- Covers a stereo depth camera in the front of a robot's mast. People should see a plain black strip; the camera should see through it in infrared.
- Opening: a slot with round ends in a 3 mm plastic wall, 165 mm wide and 33.2 mm high as seen from the front.
- The wall leans back by 5°, but the opening is cut level.
- Outside, the window should be flush with the wall.
- Camera: four lenses within 105 mm of width, centred; its body comes to 2.5 mm behind the wall.
- Rain and wiping; no load.
- 150 a year.

Black to the eye and clear in infrared is a matter of dye, and acrylic sheet is sold with it. Cast sheet is also flat and clear enough for the lenses, so the window is simply laser cut, with no tool to pay for.

The sheet is 3 mm thick, like the wall. It is flush outside and doesn't stand out toward the camera, which is only 2.5 mm away.

The outline is a slot of 164.6 x 32.6 mm. At the ends this leaves 0.2 mm each. In height the opening measures 33.3 mm along the leaning wall, but its level edges shift by 3 × tan 5° = 0.26 mm through the thickness. At the tightest place about 0.1 mm is left, so the window still goes in square to the wall. The gap takes the adhesive, which also keeps rain out.

The part in CadQuery (millimetres):

```python
"""Depth window."""

import cadquery as cq

WALL = 3
WINDOW_W = 164
WINDOW_H = 32

result = (
    cq.Workplane("XY")
    .workplane(offset=-WALL)
    .slot2D(WINDOW_W + 0.6, WINDOW_H + 0.6)
    .extrude(WALL)
)
```
